Design the rotor shaft of the ankle drive, one a robot, 60 a year. It joins motor, brake and gear, turns at up to 800 rpm both ways and passes 7.1 N m at peak.

Measured back from the gear's output face, in mm:
- wave generator, 30 mm bore with two flats: 4 to 21
- shaft seal, 30 × 38 × 4, which keeps the gear's grease from motor and brake: 44.7 to 48.7
- front bearing, 30 × 42 × 7: 49.5 to 56.5
- magnet ring, bore 72, to be bonded: 62.5 to 91.5, fitted from behind
- rear bearing, same size: 97.5 to 104.5
- brake disc for 4.5 N m, bore with flats: about 108 to 110
- encoder hub, bore 29.97, pressed on: 110.1 to 118.9, where the shaft ends

A cable tube, 21 mm across, runs through the middle. The stator's bore is 87. The bearings need 0.05 mm of end play. Keep it light.

All but the magnet ring sits on a 30 mm journal, so the shaft is one turned piece whose two bearing seats are ground in one holding. The seal's track is first induction-hardened to at least 45 HRC, as the lip would wear a groove into normalised C45, and then plunge-ground with them, to Ra 0.2 to 0.8: the fine spiral that turning leaves would pump grease past the lip in one sense of rotation. A 25 mm bore clears the cable tube by 2 mm all round and leaves a 2.5 mm wall. That wall, and flats that take reversing torque, speak for C45 steel.

The flats are 0.6 mm deep, which keeps 1.9 mm of wall. Under the wave generator they are 17 mm long and see about 36 MPa at 7.1 N m. Under the brake disc only 2 mm of them bear, and its 4.5 N m make about 190 MPa, still below the 305 MPa at which normalised C45 yields.

A 32.5 mm collar makes both bearing shoulders, 40.95 mm apart, which leaves the play. Between them the shaft swells to 71.96 mm for the magnet ring. A 74 mm flange in front stops the ring, and 0.04 mm is left for the adhesive.

That solid disc is the heavy part, so eight 9 mm holes go through it and take out 0.12 kg.

CAD program (build123d, mm):

```python
"""Rotor shaft 40."""

import math
from dataclasses import dataclass
from build123d import *

PLAY = 0.04  # comes off a pilot or a bonded shaft
SEAT_FIT = 0.012
LARGE_SEAT_FIT = 0.025
BREAK = 0.3  # broken edge
LEAD = 0.5  # lead-in chamfer


@dataclass(frozen=True)
class Core:
    """What all small or all large drives share."""
    name: str
    journal: float  # rotor shaft in its two bearings
    bearing: float
    bearing_wide: float
    seal: float
    seal_wide: float
    tube: float  # cable tube, at its turned ends
    tube_bore: float
    tube_bearing: float
    shaft_bore: float
    boss: float  # pilot of the next link
    plate: float  # thickness of the front plate
    brake: float
    brake_torque: float
    post_circle: float
    post: float
    board: float
    lead: float  # the motor's three phases and five Hall wires in their sleeve
    phase: float  # one phase's wire
    lead_angle: float
    pole: float  # width of a pole of the encoder rings
    socket: float  # from the axis to the mouth of a bus socket; those of a small board stand, those of a large one lie and look outward
    motor_socket: tuple  # its mouth
    hall_socket: tuple

    seat = property(lambda s: s.bearing - (LARGE_SEAT_FIT if s is LARGE else SEAT_FIT))
    hub = property(lambda s: max(s.journal, s.tube_bearing) + 3)
    lead_hole = property(lambda s: s.lead + 1.5)
    tracks = property(lambda s: [pairs * s.pole / math.pi for pairs in POLE_PAIRS])  # radii
    rings = property(lambda s: [round(2 * r + 2 * s.pole) for r in s.tracks])  # outer diameters


@dataclass(frozen=True)
class Motor:
    """A frameless torque motor."""
    d: float
    stack: float
    winding: float  # height of an end winding
    gap: float  # bore of the stator
    bore: float  # bore of the rotor
    rim: float
    torque: float
    grams: tuple  # stator, rotor


@dataclass(frozen=True)
class Drive:
    """A joint drive round a hat-type strain wave unit. Its output face lies on z = 0 and looks up."""
    size: int
    ratio: int
    d: float
    ring_circle: float
    out: float
    out_circle: float
    pilot: float
    bolt: int
    bolts: int  # in the ring
    out_bolts: int
    length: float
    ring: float  # width of the crossed roller bearing's outer ring
    flange: float
    rated: float  # the gear's, for its life at 2000 rpm without a pause
    peak: float  # the gear's, repeated, or the board's current limit if that is less. A deep squat lies between the two, and the controller limits how long it lasts
    grams: int
    motor: Motor
    core: Core
    hung: bool = False  # it hangs on the front of its ring, so the housing is tapped
    mark: str = ""  # tells two builds of one size apart
    free: tuple = ()  # holes of the output that take no screw: a dowel, a boss or the cable lies there

    name = property(lambda s: f"{s.size}{s.mark}")
    lip = property(lambda s: s.out + 6)
    barrel = property(lambda s: s.motor.d + (5 if s.core is SMALL else 6))
    boss = property(lambda s: s.core.boss)
    z_ring = property(lambda s: s.ring - s.length)
    z_face = property(lambda s: -s.length - s.core.plate)
    z_seat = property(lambda s: s.z_face - s.flange)
    z_front = property(lambda s: s.z_face - SPIGOT)
    z_stack = property(lambda s: s.z_front - WINDING_ROOM - s.motor.winding - s.motor.stack)
    z_floor = property(lambda s: s.z_stack - s.motor.winding - WINDING_ROOM)
    z_back = property(lambda s: s.z_floor - s.core.bearing_wide - 1)
    z_board = property(lambda s: s.z_back - BRAKE_FOOT - s.core.post)
    lead_r = property(lambda s: (s.motor.d - 2 * s.motor.rim + s.motor.gap + 2.6) / 4)  # the middle of the end winding, which the lead leaves
    z_cam = property(lambda s: -CAM_SUNK - round(0.42 * s.size))
    start = property(lambda s: 22.5 * (s.size == 14))  # angle of the first screw
    ring_holes = property(lambda s: circle_of(s.ring_circle, s.bolts, s.start))
    out_holes = property(lambda s: circle_of(s.out_circle, s.out_bolts, s.start))
    out_screws = property(lambda s: [at for k, at in enumerate(s.out_holes) if k not in s.free])


SMALL = Core("small", 17, 26, 5, 24, 3, 12, 10, 18, 14, 18, 3, 51, 0.8, 44, 15, 53, 4, 1.7, 335, 1.28, 21.5, (13, 17), (16, 0))  # bearings 6803 and 6701
LARGE = Core("large", 30, 42, 7, 38, 4, 20, 18, 27, 25, 30, 4, 86, 4.5, 76, 20, 88, 6, 2.7, 25, 1.5, 40, (17.5, 35), (33, -9))  # bearings 6806 and 6704
D40 = Drive(40, 160, 170, 158, 135, 122, 110, 6, 12, 16, 51, 32, 14, 382, 800, 5100, Motor(115, 25, 6.5, 87, 72, 2.8, 4.3, (919, 367)), LARGE, True)
SPIGOT = 1.5  # pilots of the front plate
WINDING_ROOM = 1.5
END_PLAY = 0.05
CAM_SUNK = 4  # wave generator below the output face
FLAT = 0.6  # depth of the two driving flats at each end of the rotor shaft
BRAKE_FOOT = 2
TUBE_BEARING = 4
POLE_PAIRS = (32, 40)  # of the output's ring, which has a nonius track of 31 inside, and of the motor's
ENCODER_GAP = 1.4
ENCODER_RING = 1.9
HUB_WEB = 1  # between the tube's bearing and the end of the rotor shaft


def rod(d, z0, z1, mode=Mode.ADD):
    with Locations((0, 0, (z0 + z1) / 2)):
        Cylinder(d / 2, abs(z1 - z0), mode=mode)


def hole(d, z0, z1):
    rod(d, z0, z1, Mode.SUBTRACT)


def slab(x0, x1, y0, y1, z0, z1, mode=Mode.ADD):
    with Locations(((x0 + x1) / 2, (y0 + y1) / 2, (z0 + z1) / 2)):
        Box(abs(x1 - x0), abs(y1 - y0), abs(z1 - z0), mode=mode)


def broken(profile):
    """The corners (radius, z) of a profile of (diameter, z); a third number chamfers that corner."""
    corners, out = [Vector(p[0] / 2, p[1]) for p in profile], []
    for k, (p, here) in enumerate(zip(profile, corners)):
        beside = (corners[k - 1], corners[(k + 1) % len(corners)])
        out += [here + (other - here).normalized() * p[2] for other in beside] if len(p) > 2 else [here]
    return [(v.X, v.Y) for v in out]


def half_section(profile):
    return Face(Wire.make_polygon([(r, 0, z) for r, z in broken(profile)]))


def turned(profile, mode=Mode.ADD):
    add(Solid.revolve(half_section(profile), 360, Axis.Z), mode=mode)


def circle_of(d, count, start=0):
    return [Rot(0, 0, start + k * 360 / count) * Pos(d / 2, 0, 0) for k in range(count)]


def shaft_end(d):
    return d.z_board + ENCODER_GAP + ENCODER_RING + TUBE_BEARING + BREAK + HUB_WEB


def rotor_shaft_profile(d):
    c, m = d.core, d.motor
    bore, collar, low, high = c.shaft_bore, c.journal + 2.5, d.z_stack - 2, d.z_stack + m.stack + 2
    return [(bore, shaft_end(d)), (c.journal, shaft_end(d), 0.3), (c.journal, d.z_floor), (collar, d.z_floor), (collar, low), (m.bore - PLAY, low, LEAD), (m.bore - PLAY, high), (m.bore + 2, high),
            (m.bore + 2, high + 1.5), (collar, high + 1.5), (collar, d.z_front - END_PLAY), (c.journal, d.z_front - END_PLAY), (c.journal, -CAM_SUNK, 0.3), (bore, -CAM_SUNK)]


def shaft_flats(d):
    """From where to where the flats run: under the wave generator and under the brake disc."""
    return (d.z_cam, -CAM_SUNK), (shaft_end(d), d.z_back - BRAKE_FOOT)


d = D40

c = d.core
with BuildPart() as shaft:
    turned(rotor_shaft_profile(d))
    for z0, z1 in shaft_flats(d):
        for side in (1, -1):
            slab(side * (c.journal / 2 - FLAT), side * c.journal, -c.journal, c.journal, z0, z1, Mode.SUBTRACT)
    if c is LARGE and d.hung:  # lightening holes
        with Locations(*circle_of((d.motor.bore + c.journal + 2.5) / 2, 8)):
            hole(9, d.z_floor, d.z_front)

result = shaft.part
```
